A short connecting piece is wanted between a servo's crank and a lug on the head that it nods. The two pins are parallel and 19 mm apart.

Each pin is an M3 screw that clamps the inner ring of a ball bearing, 3 x 8 x 3 mm, against a pip of Ø5.6 mm standing 1 mm off the crank or lug. This piece holds both outer rings and must keep at least 0.3 mm off those faces. It must not be able to slide off sideways if a bearing works loose. The faces of crank and lug are in one plane, and both lie on the same side.

It pushes and pulls with up to 128 N if the servo stalls, a third of that in normal gestures, and swings through less than a turn. Dry room, 50 a year.

Both bearings press in from the open side. Behind each I leave a shoulder 0.6 mm thick with a 6.9 mm hole. It lies between the bearing and the crank or lug, so even with a loose press the link is trapped. Shoulder and bearing together make the link 3.6 mm thick, and 0.4 mm remains to the neighbours' faces.

The eyes are Ø12 mm, which puts 2 mm of wall round each bearing. At 128 N the two walls and the shoulder, about 15 mm², see 8.4 N/mm². The waist between the eyes is 7 mm wide and blends into them.

I print it flat and solid in PETG, so the pull runs along the layers. A printed hole isn't accurate enough for a press fit, so the seats are reamed afterwards with a 5/16 inch reamer. At 7.94 mm it leaves 0.06 mm of press, and a small lead-in starts the ring straight. It must be a bottoming reamer, ground square at its end: the lead of an ordinary one meets the shoulder and leaves the foot of the seat tight, and a ring that stands more than 0.1 mm off its shoulder brings the link too near the crank and lug.

The model, in build123d:

```python
"""Link."""

from build123d import *

M3_CLEAR = 3.4
M3_SINK = 6.8
LINK_L = 19
LINK_T = 3.6
LINK_EYE = 12
LINK_WAIST = 7
BEARING_W = 3
BEARING_SHOULDER = 6.9
BEARING_SEAT = 5 / 16 * 25.4  # a 5/16 inch reamer leaves 0.06 of press
HIGH = (Align.CENTER, Align.CENTER, Align.MAX)


def bore(seats, d, depth, above=0):
    with Locations(*[s * Pos(0, 0, above) for s in seats]):
        Cylinder(d / 2, depth + above, align=HIGH, mode=Mode.SUBTRACT)


def countersink(seats, depth, clear=M3_CLEAR, sink=M3_SINK, above=4):
    with Locations(*seats):
        Cone(clear / 2, sink / 2, (sink - clear) / 2, align=HIGH, mode=Mode.SUBTRACT)
    bore(seats, clear, depth)
    bore(seats, sink, 0, above)


eyes = [Pos(0, y, 0) for y in (0, LINK_L)]
with BuildPart() as part:
    with BuildSketch(Plane.XY.offset(BEARING_W)) as outline:
        with Locations(*eyes):
            Circle(LINK_EYE / 2)
        Rectangle(LINK_WAIST, LINK_L, align=(Align.CENTER, Align.MIN))
        fillet(outline.vertices().filter_by(lambda v: abs(abs(v.X) - LINK_WAIST / 2) < 0.01), 4)
    extrude(amount=-LINK_T)
    mouths = [e * Pos(0, 0, BEARING_W) for e in eyes]
    bore(mouths, BEARING_SHOULDER, LINK_T)
    countersink(mouths, BEARING_W, BEARING_SEAT, BEARING_SEAT + 0.6)  # seats for MR83ZZ

result = part.part
```
